- Joins a post to the level cross tube that ties the two posts of a conveyor's leg frame together. It stays on the post; the cross tube is fitted at assembly.
- Post: 45 × 1.5 mm square tube. Its bed-side face is the datum.
- Cross tube: 40 × 1.5 mm square, entering lengthwise and ending 5 mm from the datum.
- Bolt: M8, upright, 27 mm from the datum, with its nut underneath. It sets the frame's width.
- Sleeve round the bolt: 12 mm outside, 42.5 mm long. It stands on the cross tube's floor and carries the bolt's head, so that tightening crushes no tube.
- Load: an estimated 2,140 N on a leg. With the caster trailing outwards it acts over 85 mm and tips the post inwards with 182 Nm. The bed above takes a share.
- Unheated docks, damp and dusty.
- 1,500 conveyors a year with 14 each: 21,000.

A short length of the post's own 45 × 1.5 mm square tube in S235 suits this joint. It matches the post's width for welding, needs no second stock size, and its 42 mm bore lets the 40 mm cross tube slide in freely.

That leaves 2 mm of play, which the bolt must take out without squeezing the walls together. The two holes therefore differ. The floor has a 9 mm hole for the M8 bolt, and the roof a 12.5 mm hole through which the 12 mm sleeve passes. The sleeve stands 0.5 mm proud, so the head never touches the roof and the bolt clamps floor to floor.

Both holes are drilled in line, 27 mm from the post. The piece is 46 mm long and covers 41 mm of the cross tube.

If the socket took the whole tipping moment, its full section beside the post would see 182,000 / 3,480 = 52 N/mm² of 235. How far the floor gives locally under the nut is to be tested. It is powder-coated with the post.

The part in build123d (millimetres):

```python
"""Socket. The post's face is z = 0, and the cross tube enters from +z; the +x wall is the floor."""

from build123d import *

POST = 45
TUBE_R = 4
POST_WALL = 1.5
SOCKET_L = 46
CROSS_BOLT_IN = 27
CRUSH_HOLE = 12.5
SCREW_HOLE = 9


def box_tube(width, height, wall, radius, length):
    with BuildPart() as tube:
        with BuildSketch():
            RectangleRounded(width, height, radius)
            RectangleRounded(width - 2 * wall, height - 2 * wall, radius - wall, mode=Mode.SUBTRACT)
        extrude(amount=length)
    return tube.part


size = POST
wall = POST_WALL
length = SOCKET_L
bolts = [CROSS_BOLT_IN]

blank = box_tube(size, size, wall, TUBE_R, length)
with BuildPart() as tube:
    add(blank)
    for hole, way in ((SCREW_HOLE, 1), (CRUSH_HOLE, -1)):
        with BuildSketch(Plane.YZ):
            with Locations([(0, along) for along in bolts]):
                Circle(hole / 2)
        extrude(amount=way * size, mode=Mode.SUBTRACT)

result = tube.part
```
